We need the part that anchors a clamp-lid closure to a round glass jar neck. Datum: the jar's axis and the top face of the neck groove.

- Groove: 94.5 ±0.5 mm root diameter, 2.8 mm wide, between beads of 101.5 mm.
- Latch side: carries a lever on two inward-pointing 2.5 mm pins, 59.5 mm out and 4.25 mm up, ending 4 mm from the centre plane. Its shanks run down, 11.5 mm from that plane. Shut, its 8 mm coils stop under the part, 54.4 mm out and 6.5 mm down.
- Hinge side: carries two lid eyes of 3 mm bore, 9 mm from the centre plane, 59.1 mm out and 2.1 mm up.
- A separate link holds this part's two ends 23.5 mm apart between centres, close to the glass.

The lever pulls up with 110 N, peaking at 170 N, then leaning 18° towards the jar; the hinge with 85 N. Dishwasher use. 200,000 a year.

The groove is 7 mm smaller than the beads, so the part must spring open to get in. That suggests a split wire ring, with its two ends at the hinge. I use 2.5 mm cold-drawn 304 stainless, bent from coil in one run, with the arcs overbent so that they grip the glass.

At the latch the wire runs outward over the lever's coils, which stop against it, then rises and coils into two ears. Their 3 mm bore gives the pins 0.5 mm of play, and the turns step 3 mm sideways to clear each other. Each ear takes half the 170 N peak, which passes 12 mm from the ear's root: 85 × 12 / 1.53 = 670 MPa, against a yield of 1,100. In 2 mm wire it would be 1,300 MPa.

A bridge joins the ears, so the whole ring is one wire. It passes 1.6 mm clear of the glass.

At the hinge the ends run outward and turn in as hooks, the hinge pins, ending 6 mm from the centre plane.

CAD program (CadQuery, mm):

```python
"""Neck ring. The origin is on the jar's axis, level with the middle of the wire in the groove: 1.25 mm below the groove's top face."""

from math import acos, atan2, cos, radians, sin, sqrt
import cadquery as cq

NECK_RING_Z = 153
NECK_GROOVE_D = 94.5
WIRE = 2.5
END_CHAMFER = 0.3
BEND_R = 2.75
NECK_RUN_OUT = 1
COIL_STEP = 3  # sideways, where a coil's legs cross
COIL_SEAT = 0.5
HOOK_REACH = 11.5
HOOK_ANGLE = 163
HINGE_Y = 9
HOOK_END_Y = 6
PIVOT_X = 59.5
PIVOT_RISE = 5.5
EAR_ANGLE, BRIDGE_ANGLE, BRIDGE_REACH = 69, 155, 5
EAR_Y = 10


def polar(length, angle, y=0):
    """A step at an angle in the front view, and y towards the back."""
    return cq.Vector(length * cos(radians(angle)), y, length * sin(radians(angle)))


def ring_corner(radius, y, side):
    """Where a ring turns outward, y in front of the middle; side is -1 at the hinge, 1 at the latch."""
    return cq.Vector(side * sqrt(radius**2 - y**2), -y, 0)


NECK_RING_R = (NECK_GROOVE_D + WIRE) / 2
NECK_CORNER_R = NECK_RING_R + NECK_RUN_OUT
NECK_RING_AT = cq.Vector(0, 0, NECK_RING_Z)
HOOK_Y = HINGE_Y + BEND_R
PIVOT_AT = NECK_RING_AT + cq.Vector(PIVOT_X, 0, PIVOT_RISE)


def ring_arc(radius, left, right):
    """The front half of a ring, between its corners."""
    short = acos(radius / left.Length)
    start, end = atan2(left.y, left.x) + short, atan2(right.y, right.x) - short
    return cq.Edge.makeThreePointArc(
        cq.Vector(radius * cos(start), radius * sin(start), 0),
        cq.Vector(0, -radius, 0),
        cq.Vector(radius * cos(end), radius * sin(end), 0),
    )


def coil(middle, heading_in, heading_out, hand):
    """Half a turn that steps aside, and the flat rest of the turn; hand is 1 clockwise, -1 anticlockwise."""
    start = middle + polar(BEND_R, heading_in + 90 * hand)
    half = cq.Edge.makeTangentArc(
        start, polar(1, heading_in), middle + polar(BEND_R, heading_in - 90 * hand, COIL_STEP * hand)
    )
    return half, cq.Edge.makeTangentArc(
        half.endPoint(), half.tangentAt(1), middle + polar(BEND_R, heading_out + 90 * hand, COIL_STEP * hand)
    )


def bent_wire(*points):
    """Straight runs through the points, with a bend at each corner."""
    return cq.Wire.makePolygon(points).fillet(BEND_R).Edges()


def neck_ring_line():
    left, right = ring_corner(NECK_CORNER_R, HOOK_Y, -1), ring_corner(NECK_CORNER_R, EAR_Y, 1)
    band = ring_arc(NECK_RING_R, left, right)
    hook = left + polar(HOOK_REACH, HOOK_ANGLE)
    over, under = coil(PIVOT_AT - NECK_RING_AT - polar(COIL_SEAT, EAR_ANGLE, EAR_Y), EAR_ANGLE, BRIDGE_ANGLE, 1)
    ear = over.startPoint()
    knee = ear - polar(ear.z / sin(radians(EAR_ANGLE)), EAR_ANGLE)
    bridge = under.endPoint() + polar(BRIDGE_REACH, BRIDGE_ANGLE)
    half = [
        *bent_wire(cq.Vector(hook.x, -HOOK_END_Y, hook.z), hook, left, band.startPoint()),  # hook: the hinge's pin
        band,
        *bent_wire(band.endPoint(), right, knee, ear),  # the lever's coils stop under the knees
        over,
        under,  # ear
        *bent_wire(under.endPoint(), bridge, cq.Vector(bridge.x, 0, bridge.z)),  # bridge, clear of the glass
    ]
    return cq.Wire.assembleEdges(half + [edge.mirror("XZ") for edge in reversed(half)])


line = neck_ring_line()
d = WIRE

result = (
    cq.Workplane("XZ", origin=line.startPoint().toTuple())
    .circle(d / 2)
    .sweep(line, transition="transformed", clean=False)
    .faces("%PLANE")
    .edges()
    .chamfer(END_CHAMFER)
)
```
